First link of a prosthetic finger: it houses the motor, swings about the knuckle from 21° to 111° toward the palm, and lands on its fixed base at both ends. Datum: knuckle axis; y to the palm, z to the fingertip.

- Knuckle: 3 mm rod, 12 mm long. The fixed base between is 7.4 mm wide. Lower down it widens to 15 mm, and its back, where the open finger lands, slopes from y -4.2, z -5 to y -5.5, z -12 (seen with the link at 0°); the closed finger lands on a 1.7 mm horn on the base's -x side.
- Drive axis at y -14. Gearmotor 10 mm in diameter, z 7.9 to 36.4, held by a 1.2 mm key across it at z 9.45.
- Worm 6.9 mm in diameter; bushes of 8 mm (from z 6.3) and 4.6 mm (z -6.4 to -4.6); thrust bearing 8 × 3.5 below z -6.4.
- Fixed toothed sector: radius 11.5, 3.5 wide.
- Next joint at y -13.5, z 38.5: 3 mm pin, with the fork's bearing heads seated 12.8 mm apart.
- A cord and a motor lead run along the palm side; cord guide pin 1.6 mm at y -8, z 31.9, a screw with its head on the +x side and an M1.6 thread at its -x end; spring pin 1.5 mm at y -15.5, z 42.9.
- Neighbouring fingers are 18.4 mm away.
- Load: 6.1 Nm at the knuckle, 555 N along the worm.
- Sweat under a glove; low mass.
- 1,000 a year.

Motor, worm and both joints must stay in line under load, so I make the link in one piece, milled from titanium grade 2. It needs no coating against sweat and weighs little more than half as much as steel.

Round the 10.05 mm motor bore the barrel is 13.2 mm across, which leaves a 1.6 mm wall. Below it the worm's housing narrows to 12.8 mm and ends in two ears for the knuckle rod, 7.6 mm apart. A groove 12.2 mm in radius lets the sector in. The 555 N comes through the thrust bearing on to the outside of a 1.8 mm end wall.

A collar of 14.6 mm surrounds the motor's front and has the slot for the key. Its palm side is the stop for the closed finger, and a toe below the ears the stop for the open one.

Cord and lead lie in a 4.2 mm channel inside a keel, with 0.8 mm of metal between them and the motor from z 9 to 28.9. Beyond that, a 5.6 mm opening bares the motor's last 7.5 mm, and the guide pin, 0.2 mm off the motor, keeps the cord away from it. At the far end the sides are flat, 12.8 mm apart, as seats for the bearing heads. Two small lugs there carry the cord's guide pin; the one on the -x side is tapped M1.6, which the model shows as a plain hole.

The model, in FreeCAD:

```python
"""Short tube."""

import math
import FreeCAD as App
import Part
from FreeCAD import Vector

SHORT = 38.5
FINGER_OPEN = 21
PRESS = 0.02
LEAD_IN = 0.3
MODULE = 0.5
SECTOR_TEETH = 44
WORM_PITCH_D = 6
WORM_ROOM = 7.4
OFFSET = (MODULE * SECTOR_TEETH + WORM_PITCH_D) / 2  # motor axis behind the knuckle
MOTOR_D = 10
MOTOR_Z = 7.9
MOTOR_SEAT = MOTOR_D + 0.05
END_WALL = (-6.4, -4.6)
TUBE_END = -9
TAIL_BUSH = 4.6
TOP_BUSH = 8
TOP_BUSH_Z = (6.3, MOTOR_Z)
THRUST_D = 8
TUBE_R = 6.6
NOSE_R = 5.9
COLLAR_R = 7.3
COLLAR_Z = (4.2, 11)
END_R = 4.9
EAR_R = 4.3
TUBE_HALF, POCKET_HALF, KEEL_HALF, CHANNEL_HALF, HEAD_POCKET, GUIDE_HALF = 6.4, 3.8, 2.6, 2.1, (2.8, 9.6), 3.9
KEEL_Y = -6.5
CHANNEL_Y = -8.2
GROOVE_R = 12.2
GROOVE_BALL = 6
LUG_ROOT = (KEEL_Y, COLLAR_Z[1])
FINGER_LUG = [(0.5, COLLAR_Z[0]), (-2.3, COLLAR_Z[0], 1.6), (-2.2, 7.2)]
NOOK_AT, NOOK_R = (-1.4, -6.2), 2.1  # between ear and toe
KEY_HALF = 4.4
KEY_Y = -18.4
KEY_Z = 9.45
KEY_SLOT = 1.5
COLLAR_BLEND = 1.5
ROD_D = 3
JOINT_Y = -13.5
PIN_SHANK = 3
SMALL_PIN = 1.5
GUIDE_PIN = 1.6
HEAD_TOP, HEAD_STEP, HEAD_EAR = 5.8, -4.8, 3.5
SPRING_PIN = (-2, 4.4)
GUIDE_AT = (5.5, -6.6)
GUIDE_LUG = (6.7, 1.8)
GUIDE_HEAD = 3.1
BOSS_R = 4.2
BASE_BACK = -5.5
BASE_SLOPE = [(-BOSS_R, -5), (BASE_BACK, -12)]
O, X, Y, Z = Vector(0, 0, 0), Vector(1, 0, 0), Vector(0, 1, 0), Vector(0, 0, 1)


def polar(r, angle):
    return r * math.cos(math.radians(angle)), r * math.sin(math.radians(angle))


def face_of(curves):
    return Part.Face(Part.Wire([c.toShape() for c in curves]))


def outline(points):
    """A face through (u, v) or (u, v, corner radius)."""
    corners = [Vector(p[0], p[1], 0) for p in points]
    ends, arcs = [], []
    for i, p in enumerate(points):
        c = corners[i]
        if len(p) > 2 and p[2]:
            r = p[2]
            a = (corners[i - 1] - c).normalize()
            b = (corners[(i + 1) % len(points)] - c).normalize()
            half = a.getAngle(b) / 2
            start, end = c + a * (r / math.tan(half)), c + b * (r / math.tan(half))
            middle = c + (a + b).normalize() * (r / math.sin(half) - r)
            ends.append((start, end))
            arcs.append(Part.Arc(start, middle, end))
        else:
            ends.append((c, c))
            arcs.append(None)
    curves = []
    for i, arc in enumerate(arcs):
        if arc:
            curves.append(arc)
        curves.append(Part.LineSegment(ends[i][1], ends[(i + 1) % len(ends)][0]))
    return face_of(curves)


def oblong(u0, v0, u1, v1, r=0):
    return outline([(u0, v0, r), (u1, v0, r), (u1, v1, r), (u0, v1, r)])


def slot(u, v, long, wide):
    r, half = wide / 2, (long - wide) / 2
    a, b = Vector(u - half, v - r, 0), Vector(u + half, v - r, 0)
    c, d = Vector(u + half, v + r, 0), Vector(u - half, v + r, 0)
    return face_of([Part.LineSegment(a, b), Part.Arc(b, Vector(u + half + r, v, 0), c),
                    Part.LineSegment(c, d), Part.Arc(d, Vector(u - half - r, v, 0), a)])


def across(face, x0, x1):
    """Extrudes a face in (y, z) from x0 to x1."""
    return face.rotated(O, Vector(1, 1, 1), 120).translated(X * x0).extrude(X * (x1 - x0))


def through(face, y0, y1):
    """Extrudes a face in (x, z) from y0 to y1."""
    return face.rotated(O, X, 90).translated(Y * y0).extrude(Y * (y1 - y0))


def upright(face, z0, z1):
    """Extrudes a face in (x, y) from z0 to z1."""
    return face.translated(Z * z0).extrude(Z * (z1 - z0))


def turned(profile):
    """Revolves (r, z) about Z, starting on the palm side."""
    return outline(profile).rotated(O, Vector(1, 1, 1), 120).revolve(O, Z, 360)


def bore(z, d, deep):
    """A cylinder on the motor axis, with its seam on the palm side."""
    at = Vector(0, -OFFSET, z)
    return Part.makeCylinder(d / 2, deep, at).rotated(at, Z, 90)


def seat(at, along, d, deep):
    """A reamed hole with a lead-in."""
    return [Part.makeCylinder(d / 2, deep, at, along),
            Part.makeCone(d / 2 + LEAD_IN, d / 2 - LEAD_IN, 2 * LEAD_IN, at, along)]


def keeled(r, foot, tip):
    """A round about the motor axis, with a keel whose side runs from foot to tip."""
    centre, foot, tip = Vector(0, -OFFSET, 0), Vector(*foot, 0), Vector(*tip, 0)
    p, d = foot - centre, tip - foot
    pd, dd = p.dot(d), d.dot(d)
    root = foot + d * ((math.sqrt(pd ** 2 + dd * (r ** 2 - p.dot(p))) - pd) / dd)
    left_root, left_tip = Vector(-root.x, root.y, 0), Vector(-tip.x, tip.y, 0)
    return face_of([Part.Arc(root, centre - Y * r, left_root), Part.LineSegment(left_root, left_tip),
                    Part.LineSegment(left_tip, tip), Part.LineSegment(tip, root)])


def tube_section(r):
    """A round with a keel on its palm side."""
    x, y = polar(r - 0.1, 42)
    return keeled(r, (x, y - OFFSET), (KEEL_HALF, KEEL_Y))


def collar_section():
    r = COLLAR_R
    return keeled(r, (r, -OFFSET), (r - 0.6, 2))


def worm_housing_section():
    half, back = TUBE_HALF, -OFFSET - END_R
    return outline([(-half, 5), (-half, -12.5), (-3.5, back, 3.8), (3.5, back, 3.8), (half, -12.5), (half, 5)])


def toe(opened):
    """The lower edge of a tube's ears: it lands on the back of the base when the digit is open."""
    (y0, z0), (y1, z1) = BASE_SLOPE
    return [*(bent((y0 + (y1 - y0) * (z - z0) / (z1 - z0), z), opened) for z in (-9, -6)), NOOK_AT, (0, 0)]


def motor_tube(long, r=TUBE_R, joint_y=JOINT_Y, lug=FINGER_LUG, opened=FINGER_OPEN):
    """The first link of a digit: it holds the gearmotor and worm, and swings round the sector on its two ears."""
    joint = lambda y, z, *corner: (joint_y + y, long + z, *corner)
    step, top = long + HEAD_STEP, long + HEAD_TOP

    barrel = turned([(0, COLLAR_Z[1]), (r, COLLAR_Z[1]), (r, long, 16), (NOSE_R, top), (0, top)]).translated(Y * -OFFSET)
    x, y = polar(r - 0.1, 42)
    keel = upright(outline([(-x, y - OFFSET), (x, y - OFFSET), (KEEL_HALF, KEEL_Y), (-KEEL_HALF, KEEL_Y)]), COLLAR_Z[1], step)
    ear = Part.makeCylinder(HEAD_EAR, 2 * TUBE_HALF, Vector(TUBE_HALF, *joint(0, 0)), -X)
    barrel = barrel.fuse(keel).fuse(ear)
    barrel = barrel.common(across(outline([
        (-22, 0), (-OFFSET - r - 0.3, long - 2), (-OFFSET - NOSE_R + 0.4, top), (joint_y, top),
        joint(1.3, 3.2), joint(HEAD_EAR, 1.5, 3), joint(HEAD_EAR, -1.2, 1.5),
        joint(2.1, -2.6, 1.55), joint(3.2, HEAD_STEP, 1.55), (0, step), (0, 0)]), -8, 8))
    for side in (-1, 1):
        barrel = barrel.cut(through(outline([(side * TUBE_HALF, long + 7), (side * TUBE_HALF, long - 6.5),
                                             (side * 8, long - 9), (side * 8, long + 7)]), -22, 0))

    knuckle = upright(worm_housing_section(), TUBE_END, COLLAR_Z[0])
    knuckle = knuckle.fuse(upright(collar_section(), *COLLAR_Z)).removeSplitter()
    plate = across(outline([(-22, TUBE_END - 1), *toe(opened), *lug, LUG_ROOT, (-22, COLLAR_Z[1])]), -8, 8)
    plate = plate.fuse(Part.makeCylinder(EAR_R, 16, Vector(-8, 0, 0), X).rotated(O, X, 90))
    plate = plate.cut(Part.makeCylinder(NOOK_R, 16, Vector(8, *NOOK_AT), -X))
    knuckle = knuckle.common(plate)

    blend = Part.makeBox(24, 25, COLLAR_Z[1] - COLLAR_Z[0], Vector(-12, -25, COLLAR_Z[0]))
    blend = blend.fuse(upright(tube_section(r), COLLAR_Z[1], COLLAR_Z[1] + 2)).removeSplitter()
    foot = [e for e in blend.Edges
            if all(abs(v.Z - COLLAR_Z[1]) < 1e-4 and abs(v.X) < 10 for v in e.Vertexes)]
    blend = blend.makeFillet(COLLAR_BLEND, foot)
    blend = blend.common(upright(collar_section(), COLLAR_Z[1], COLLAR_Z[1] + 2))
    blend = blend.common(Part.makeBox(16, KEEL_Y + 22, 2, Vector(-8, -22, COLLAR_Z[1])))

    tube = barrel.fuse(knuckle).fuse(blend).removeSplitter()
    # Seats of the motor, the two bushes and the thrust bearing, and the worm's room
    tools = [
        bore(MOTOR_Z, MOTOR_SEAT, long),
        bore(TOP_BUSH_Z[0], TOP_BUSH, 3),
        bore(END_WALL[1], WORM_ROOM, 12),
        bore(END_WALL[0], TAIL_BUSH, 3),
        bore(END_WALL[0] - 4, THRUST_D + 0.1, 4),
    ]
    # Room for the base, groove for the sector, and channel for cord and motor lead
    tools += [
        through(outline([(-POCKET_HALF, -14), (POCKET_HALF, -14), (POCKET_HALF, COLLAR_Z[1] + 1, 2),
                         (-POCKET_HALF, COLLAR_Z[1] + 1, 2)]), CHANNEL_Y, 6),
        through(oblong(-CHANNEL_HALF, 0, CHANNEL_HALF, long), CHANNEL_Y, 6),
        through(oblong(-HEAD_POCKET[0], long - HEAD_POCKET[1], HEAD_POCKET[0], long + 9, 2), 2 - OFFSET, 6),
        turned([(0, -GROOVE_BALL / 2), (GROOVE_R, -GROOVE_BALL / 2, GROOVE_BALL / 2 - 0.01),
                (GROOVE_R, GROOVE_BALL / 2, GROOVE_BALL / 2 - 0.01), (0, GROOVE_BALL / 2)]).rotated(O, Y, 90),
        through(slot(0, KEY_Z, 2 * KEY_HALF + KEY_SLOT, KEY_SLOT), -23, KEY_Y),
    ]
    for side in (-1, 1):
        tools += seat(Vector(side * TUBE_HALF, 0, 0), X * -side, ROD_D - PRESS, 4)
        tools += seat(Vector(side * TUBE_HALF, *joint(0, 0)), X * -side, PIN_SHANK - PRESS, 4)
    for tool in tools:
        tube = tube.cut(tool)
    return tube.removeSplitter()


def bent(point, bend):
    """A point (y, z) of one link, as the next link has it when it is bent."""
    c, s = polar(1, bend)
    return point[0] * c - point[1] * s, point[0] * s + point[1] * c


long = SHORT

y, z, (lug_y, r) = JOINT_Y + GUIDE_AT[0], long + GUIDE_AT[1], GUIDE_LUG
tube = motor_tube(long)
back, front = y - 1.7, JOINT_Y + lug_y
a, b = Vector(back, z - r, 0), Vector(front, z - r, 0)
c, d = Vector(front, z + r, 0), Vector(back, z + r, 0)
guide_lug = face_of([Part.LineSegment(a, b), Part.Arc(b, Vector(front + r, z, 0), c),
                     Part.LineSegment(c, d), Part.LineSegment(d, a)])
for side in (-1, 1):
    tube = tube.fuse(across(guide_lug, side * HEAD_POCKET[0], side * GUIDE_HALF))
tube = tube.removeSplitter()
tube = tube.cut(Part.makeCylinder(GUIDE_PIN / 2, 18, Vector(-9, y, z), X))
tube = tube.cut(Part.makeCylinder(GUIDE_HEAD / 2, 3, Vector(GUIDE_HALF, y, z), X))
tube = tube.cut(Part.makeCylinder(SMALL_PIN / 2, 18, Vector(-9, JOINT_Y + SPRING_PIN[0], long + SPRING_PIN[1]), X))

result = tube.removeSplitter()
Part.show(result)
```
